To keep a small gripper's jaws parallel, each finger is guided by a pair of flat links beside its driven crank. Please design the link.

It turns on two fixed brass sleeves, 3.95 mm in diameter and 29.0 mm apart, the same distance as the crank's pins. Each sleeve allows 2 mm of thickness per link. The two fingers' links pivot side by side on the palm, with sleeve centres 9 mm apart, and must not touch.

A stalled gripper puts 40 N along each link. If the fingertip catches on something, up to 18 N also pushes the link's free end square to its face. Play at the sleeves becomes lost grip, so keep it small. The gripper works dry, in classroom dust. We need 12,000 a year.

At 12,000 a year, a small flat piece with two holes suits stamping. The material is 2 mm 5052-H32, which fills the thickness the sleeves allow.

The bores set the jaws' play, so they are reamed to 4.0 mm after blanking, 0.05 mm over the sleeves. They stand 29 mm apart to match the crank. The eyes are 8 mm across: with pivots 9 mm apart, that leaves 1 mm between neighbours. A 5 mm bar joins them.

Along the link, 40 N over the eye's 4 × 2 mm of metal is only 5 MPa. The sideways push matters more. If both ends stay square, the moment is 18 × 14.5 = 261 N mm, and the eye's 4 × 2² / 6 = 2.67 mm³ gives 98 MPa. If play lets the free end tilt, this doubles to about the yield stress. The case has to be tested on a built gripper.

The model, in OpenSCAD:

```openscad
// Finger link.

$fn = 96;

T = 2;  // sheet thickness
CRANK = 29;
PIVOT_BORE = 4;

module holes(points, d) {
    for (p = points)
        translate(p) circle(d = d);
}

module link() {
    pivots = [[0, 0], [CRANK, 0]];

    linear_extrude(T)
        difference() {
            union() {
                translate([0, -2.5]) square([CRANK, 5]);
                for (p = pivots)
                    translate(p) circle(r = PIVOT_BORE);
            }
            holes(pivots, PIVOT_BORE);
        }
}

link();
```
